The plinth carries a whole microplate reader on the bench: 26 kg at most, so 255 N, or 64 N on each of four feet if evenly shared. x runs right from the instrument's left side, y back from its main front, z up from the bench.

The flat base pan lies on top at z=52, over at least x=10 to 580 and y=0 to 388. Eleven 4.2 mm tapping screws come down through it and end 11 to 13 mm lower, at (52,48), (52,140), (390,48), (390,140), (60,250), (270,250), (60,322), (255,325), (480,350), (460,293) and (540,293).

Rubber feet, 22 mm across and 7 mm high, sit at x=52 and 544, y=38 and 352, each on a 4.2 mm screw. A 60 mm fan above draws air in at (502,242), through a 70 mm square filter stuck on underneath.

Wiped with 70% ethanol; 150 a year.

The plinth must bear 255 N, hold eleven screws from above and let cooling air in. At 150 a year a steel mould for a piece of 520 x 352 mm would not pay, so it is cast in polyurethane and painted.

It is a tray 45 mm high, cast with its open side up, so walls and bosses draw straight out. The floor is 4 mm thick and the walls 5 mm. Upright V-grooves in three sides leave 3.5 mm and don't lock the piece in its mould.

A 12 mm boss rises to the pan under each of the eleven screws. Without it the screw would pull the pan's floor down into a hollow. The 3.5 mm pilot holes are 16 mm deep, 3 mm more than the longest screw needs.

At the feet the floor is thickened to 16 mm for the screw's thread. Each foot's middle is 9 mm from an end wall, so the floor hardly bends. A 58 mm hole feeds the fan.

The model, in FreeCAD:

```python
"""Plinth."""

import FreeCAD as App
import Part
from FreeCAD import Vector

WALL = 4
PAN_Z = 52
PLINTH_X, PLINTH_Y, FOOT_H, RIB_PITCH = (38, 558), (14, 366), 7, 8
FEET = [(x, y) for x in (52, 544) for y in (38, 352)]
TRAY_SCREWS = [(x, y) for x in (52, 390) for y in (48, 140)]
CHASSIS_SCREWS, SUPPLY_FEET = [(60, 250), (270, 250), (60, 322), (255, 325), (480, 350)], [(460, 293), (540, 293)]
FAN = (502, 242)


def prism(a, b, outline):
    """Extrudes an outline of (u, v) or (u, v, corner radius) from a to b."""
    points = [Vector(p[0], p[1], a) for p in outline]
    solid = Part.Face(Part.makePolygon(points + points[:1])).extrude(Vector(0, 0, b - a))
    for u, v, r in (p for p in outline if len(p) == 3):
        middle = Vector(u, v, (a + b) / 2)
        solid = solid.makeFillet(r, [e for e in solid.Edges if e.CenterOfMass.distanceToPoint(middle) < 0.01])
    return solid


def rounds(a, b, places, d):
    """Extrudes a circle at each place."""
    return [Part.makeCylinder(d / 2, b - a, Vector(x, y, a)) for x, y in places]


def ribs(length):
    return [(s + k, d) for s in range(RIB_PITCH, length, RIB_PITCH) for k, d in ((-1.5, 0), (0, 1.5), (1.5, 0))]


(x0, x1), (y0, y1) = PLINTH_X, PLINTH_Y
bosses = TRAY_SCREWS + CHASSIS_SCREWS + SUPPLY_FEET

plinth = prism(FOOT_H, PAN_Z, [(x0, y1, 3), *[(x0 + d, y1 - s) for s, d in ribs(y1 - y0)],
                               (x0, y0, 3), *[(x0 + s, y0 + d) for s, d in ribs(x1 - x0)],
                               (x1, y0, 3), *[(x1 - d, y0 + s) for s, d in ribs(y1 - y0)], (x1, y1, 3)])
inset = WALL + 1
plinth = plinth.cut(prism(FOOT_H + WALL, PAN_Z, [(x0 + inset, y0 + inset, 2), (x1 - inset, y0 + inset, 2),
                                                 (x1 - inset, y1 - inset, 2), (x0 + inset, y1 - inset, 2)]))
plinth = plinth.multiFuse(
    rounds(FOOT_H + WALL, PAN_Z, bosses, 12)
    + rounds(FOOT_H + WALL, FOOT_H + 16, FEET, 12)
).removeSplitter()
plinth = plinth.cut(
    rounds(PAN_Z - 16, PAN_Z, bosses, 3.5)
    + rounds(FOOT_H, FOOT_H + 13, FEET, 3.5)
    + rounds(FOOT_H, FOOT_H + WALL, [FAN], 58)  # air intake
)

result = plinth
Part.show(result)
```
